The balance's pan is lifted off for washing. It must return to the same place and never stick. Design the post it stands on.

Datum is the top of the saddle below, on the pan's axis. An M4 bolt stands 6 mm out of it and clamps the post down. The plastic hub under the pan comes to rest at 31.5 mm. Its socket, open from 22 mm up, will be moulded to your shape; the hub is 11.4 mm across at its mouth and needs 1.7 mm of wall there. On its way the post passes a 9.5 mm hole in a spring leaf at 1 mm and a 13 mm hole in a cover at 12 mm. It sinks 1 mm at overload and may touch neither.

The pan takes 10.8 N up to 30 mm off centre. Static charge must drain from hub to saddle. Drops of water or ethanol can fall on the post while the pan is off. We need 4,000 a year.

A taper centres the pan by itself, but a taper that also carries the load can wedge. So the two jobs are split: the cone centres the hub, and its flat tip, 5 mm across at 31.5 mm, carries it.

The taper runs from 8 to 5 mm over the top 10 mm. The hub covers 9.5 mm of it. An off-centre load makes 10.8 x 30 = 324 N mm, which the hub takes as a pair of side forces of roughly 324 / 9.5 = 34 N.

Below the taper the post stays 8 mm thick. That leaves 0.75 mm to the leaf's hole all round and nearly 1.8 mm of wall at the hub's mouth. The M4 thread in the foot is 7 mm deep, 1 mm more than the bolt needs. Around it the stress is 324 / 47 = 7 MPa.

The post is turned from 303 stainless, foot first, then the taper with the straight part in a collet. Passivated and bare, it resists the drops and conducts the charge.

The part in FreeCAD (millimetres):

```python
"""Pan cone."""

import FreeCAD as App
import Part
from FreeCAD import Vector

PITCH = {1.6: 0.35, 3: 0.5, 4: 0.7, 6: 1.0}
cone_d, cone_tip_d, cone_l, cone_top = 8, 5, 10, 104.5
angle_l = 40
angle_relief = 1
yoke_z = 34


def tapped(shape, d, end):
    """Blind threads; the drill goes three pitches further."""
    core = (d - PITCH[d]) / 2
    floor = end + 3 * PITCH[d]
    thread = Part.makeCylinder(d / 2, end)
    drill = Part.makeCylinder(core, floor)
    tip = Part.makeCone(core, 0, core * 0.6, Vector(0, 0, floor))
    hole = thread.multiFuse([drill, tip]).removeSplitter()
    return shape.cut(hole)


saddle_top = yoke_z + angle_l - angle_relief
cone_h, cone_thread = cone_top - saddle_top, 7

cone = Part.makeCylinder(cone_d / 2, cone_h - cone_l)
cone = cone.fuse(Part.makeCone(cone_d / 2, cone_tip_d / 2, cone_l, Vector(0, 0, cone_h - cone_l)))
cone = tapped(cone.removeSplitter(), 4, cone_thread)

result = cone
Part.show(result)
```
